A robot joint is locked by a hardened steel pin that a weak spring lifts between the arms of a wheel. Your part guides the pin and seats the spring.

The datum is the top face of the aluminium plate that it sits in, through a 9 mm hole; the plate is 9 mm thick in large joints and 6 in small ones. Below, there is a slot 10 mm wide down to −12.5. The pin is 6.92 mm across and 12 long, with 0.3 mm chamfers at its ends. Its top moves from +4.1 to +7.1. The wheel's arms pass from +5 to +6.2 and can strike it sideways with 760 N at worst. The spring is 4.2 mm across and 10 mm long with the pin down; it sits in a hole in the pin that ends at +0.5, and lifts with as little as 0.3 N.

So the pin must never stick, even unoiled. One guide goes into each of six joints: 4,800 a year.

Steel on aluminium could gall, and 0.3 N would not free the pin. The guide is therefore phosphor bronze, turned from bar and pressed in.

Its bore is 7.0 mm. Pressing closes it by about 0.03, which leaves 0.05 mm of play. The body is 9.04 mm across for the press fit, and a 10.5 mm flange stops it on the plate.

The flange rises to +3.5, 1.5 mm under the wheel, to support the pin close to the blow. With the pin up, 7.8 mm of it is guided, between its lower chamfer and the 0.3 mm one in the bore's mouth, and the blow lands 2.4 mm above that length. The pressure at its upper end peaks at 760 / (7 × 7.8) × (1 + 6 × 6.3 / 7.8) = 81 MPa, which bronze bears.

The floor at −9.5 gives the spring its 10 mm. A 2 mm hole in it lets air out as the pin drops.

CAD program (build123d, mm):

```python
"""Brake pin guide."""

from functools import cache
from build123d import *

EDGE = 0.3
PRESS = 0.04
PIN_D = 7
GUIDE_D, GUIDE_FLANGE_D, GUIDE_TOP, GUIDE_FLOOR, GUIDE_WALL, GUIDE_VENT = 9, 10.5, 3.5, -9.5, 1, 2


def section(*corners, plane=Plane.XZ):
    """A closed outline through (radius, z); a third number is that corner's chamfer or, if negative, its radius."""
    with BuildSketch(plane) as sketch:
        Polygon(*[c[:2] for c in corners], align=None)
        for u, v, *edge in corners:
            if any(edge):
                corner = sketch.vertices().sort_by_distance((u, v, 0))[0]
                chamfer(corner, edge[0]) if edge[0] > 0 else fillet(corner, -edge[0])
    return sketch.sketch


@cache
def make_pin_guide():
    """It takes all of the pin's side load, up to just under the star wheel, and seats its spring."""
    bore, r, vent, bottom = PIN_D / 2, (GUIDE_D + PRESS) / 2, GUIDE_VENT / 2, GUIDE_FLOOR - GUIDE_WALL
    with BuildPart() as guide:
        revolve(section((vent, bottom), (r, bottom, EDGE), (r, 0), (GUIDE_FLANGE_D / 2, 0), (GUIDE_FLANGE_D / 2, GUIDE_TOP, EDGE), (bore, GUIDE_TOP, EDGE),
                        (bore, GUIDE_FLOOR), (vent, GUIDE_FLOOR)), Axis.Z)
    return guide.part


result = make_pin_guide()
```
